Two 8 mm guide rods end flush with the outer face of a printer's front wall, and each needs a stop that keeps it from creeping out forwards, at worst under the bed drive's full 70 N. From the rod's axis, the wall's top edge is 2.6 mm up, and its M4 hole is 6 mm outboard and 10.4 mm down. Nuts and screw ends under the moving bed sweep past from 14.5 mm outboard, down to about the rod's height, and the bed itself passes 5.6 mm above the axis. A 6 mm panel support, centred 3.5 mm inboard of the axis, leaves a recess 6.15 mm deep for the stop, from 17.5 mm below the axis upward. The yearly need is 200, for left and right ends alike.

A flat plate across the rod's end is all the job needs. It is routed from 6 mm MDF, which fits the 6.15 mm recess in the panel support.

The plate is 25 mm wide and 20 mm high. Its top is level with the wall, so the bed passes over it, and it still covers 6.6 mm of the 8 mm rod end. Its outer edge is 12.5 mm from the axis, 2 mm short of the passing nuts.

The single 4.5 mm hole is 6 mm off the middle. There a 9.4 mm screw head clears the side of the panel support by 1.8 mm, and at least 4 mm of board is left round the hole. Both faces are plain, so the same piece turned over serves the other rod.

CAD program (build123d, mm):

```python
"""Y rod keeper, drawn in place on the right-hand rod as seen from the front.

x runs outboard from the printer's middle, y up from the wall's foot; the rod's axis is at (85, 64.4).
"""

from build123d import *

CUT = Mode.SUBTRACT
ON_EDGE = (Align.CENTER, Align.MIN)
T = 6
M4_HOLE = 4.5
WALL_H = 67
Y_ROD_X = 85
Y_KEEPER_W, Y_KEEPER_Z, Y_KEEPER_SCREW = 25, 47, (91, 54)


def holes(d, *places):
    with Locations(*places):
        Circle(d / 2, mode=CUT)


with BuildPart() as keeper:
    with BuildSketch():
        with Locations((Y_ROD_X, Y_KEEPER_Z)):
            Rectangle(Y_KEEPER_W, WALL_H - Y_KEEPER_Z, align=ON_EDGE)
        holes(M4_HOLE, Y_KEEPER_SCREW)
    extrude(amount=T)

result = keeper.part
```
